A stirrer's motor hangs from a hinged rod. This part is one of two mirrored arms that join them. Positions are from the shaft's axis and the motor's front face.

- Motor: 84 mm across. A 4.17 mm bolt stands out of its front face 35.5 mm to the right, seen from the front, with an 8.7 mm nut.
- Hinge: a 1/4-20 bolt, parallel to the line between the motor's two bolts, 58 mm below the axis and 9 mm behind the face.
- The rod's flat end, 5.08 mm thick, is centred below the axis and squeezed between the two arms with 3.9 kN. Friction holds its angle.
- The opposite arm also holds the hinge bolt's 6.45 mm square neck. One flat blank should serve both.
- Room: a shell begins 17 mm behind the face.
- Load on the pair: 27 N on the axis, and 20 N at 50 mm beyond it.
- 3,000 of this hand a year.

Two bent strips do the work of a cast bracket without a pattern or much machining. This one is cut from 2.5 mm S355, 13 mm wide, then rolled, bent and zinc-plated.

An ear lies under the motor's nut. From it the strip follows the motor at 1 mm distance and turns down into a lug beside the rod. It ends 15.5 mm behind the face, 1.5 mm clear of the shell.

Just above the lug the strip runs across, and the load twists it. Half of 27 x 0.044 + 20 x 0.094 is 1.5 N m, so the shear is 1500 / (0.29 x 13 x 2.5²) = 64 MPa. S355 carries that, but the strip's give has to be tested. That same give lets the lug close on the rod, so the bolt's pull reaches the friction faces.

The lug's hole is 6.8 mm square, so the same blank, bent the other way, holds the bolt's neck. The ear's 4.5 mm hole lies 2.75 mm from a bend, and is drilled after bending.

The part in OpenSCAD (millimetres):

```openscad
// Far yoke.

$fn = 96;

STUD_X = 35.5;
STUD_HOLE = 4.5;
YOKE_T = 2.5;
YOKE_W = 13;
YOKE_IN = 43;
YOKE_BEND = 2.5;
YOKE_ARC = [22, 76];  // the arc's ends, in degrees below the studs
PIVOT_Y = -58;
PIVOT_Z = -YOKE_BEND - YOKE_W / 2;
LUG_END = -70;
BOLT_SQUARE = 6.8;
ROD_D = 12.7;
EYE_T = 0.4 * ROD_D;
LUG_FACE = EYE_T / 2 + YOKE_T;

BEND_STEPS = 48;
eps = 0.01;

function heading(p, q) = atan2(q[1] - p[1], q[0] - p[0]);
function right_of(a) = [sin(a), -cos(a)];

// Points of one bend: r is the radius at the given line, d the distance to its right.
function bend(p, a, b, r, d) =
    let (
        k = b > a ? r : -r,
        centre = p - k * tan((b - a) / 2) * [cos(a), sin(a)] - k * right_of(a)
    )
    [for (i = [0 : BEND_STEPS]) centre + (k + d) * right_of(a + (b - a) * i / BEND_STEPS)];

// One face of the sheet, at distance d to the right of the filleted line.
function face(points, radii, d) =
    let (
        n = len(points),
        h = [for (i = [0 : n - 2]) heading(points[i], points[i + 1])]
    )
    concat(
        [points[0] + d * right_of(h[0])],
        [for (i = [1 : n - 2]) each bend(points[i], h[i - 1], h[i], radii[i - 1], d)],
        [points[n - 1] + d * right_of(h[n - 2])]
    );

// Section of bent sheet: one face runs through the points, and the metal lies to its right.
module strip(points, radii, thickness) {
    near = face(points, radii, 0);
    far = face(points, radii, thickness);
    polygon(concat(near, [for (i = [len(far) - 1 : -1 : 0]) far[i]]));
}

drilled = true;

start = YOKE_ARC[0];
end = YOKE_ARC[1];
mid = (start + end) / 2;
corner = YOKE_IN / cos((end - start) / 2) * [cos(mid), -sin(mid)];
lug = [
    [EYE_T / 2, LUG_END],
    [EYE_T / 2, (EYE_T / 2 * cos(end) - YOKE_IN) / sin(end)]
];

// Side view of the band, with its rounded corners
module band_side() {
    r = 3;
    low = PIVOT_Z - YOKE_W / 2;
    high = PIVOT_Z + YOKE_W / 2;
    hull() {
        translate([LUG_END + r, low + r]) circle(r);
        translate([LUG_END + r, high - r]) circle(r);
        translate([YOKE_W / 2 - r, low + r]) circle(r);
        translate([YOKE_W / 2 - r, high - r]) square(r);
    }
}

module band() {
    intersection() {
        translate([0, 0, PIVOT_Z])
            linear_extrude(YOKE_W + 2, center = true)
                strip(
                    concat(lug, [corner, [YOKE_IN, -YOKE_IN * tan(start / 2)], [YOKE_IN, YOKE_W / 2]]),
                    [YOKE_BEND + YOKE_T, YOKE_IN, 3],
                    YOKE_T
                );
        rotate([90, 0, 90])
            linear_extrude(YOKE_IN + YOKE_T + 1)
                band_side();
    }
}

// Top view of the ear, with its rounded corners
module ear_plan() {
    r = 5;
    hull() {
        for (s = [-1, 1])
            translate([STUD_X - 6 + r, s * (YOKE_W / 2 - r)]) circle(r);
        translate([YOKE_IN, -YOKE_W / 2]) square([YOKE_T + 1, YOKE_W]);
    }
}

// the ear, under the stud's nut
module ear() {
    intersection() {
        rotate([90, 0, 0])
            linear_extrude(YOKE_W + 2, center = true)
                strip([[YOKE_IN, PIVOT_Z], [YOKE_IN, 0], [STUD_X - 6, 0]], [YOKE_BEND], YOKE_T);
        translate([0, 0, PIVOT_Z - 1])
            linear_extrude(YOKE_T - PIVOT_Z + 2)
                ear_plan();
    }
}

difference() {
    union() {
        band();
        ear();
    }
    if (drilled)
        translate([STUD_X, 0, -eps])
            cylinder(d = STUD_HOLE, h = YOKE_T + 2 * eps);
    translate([0, PIVOT_Y, PIVOT_Z])
        cube([4 * LUG_FACE, BOLT_SQUARE, BOLT_SQUARE], center = true);
}
```
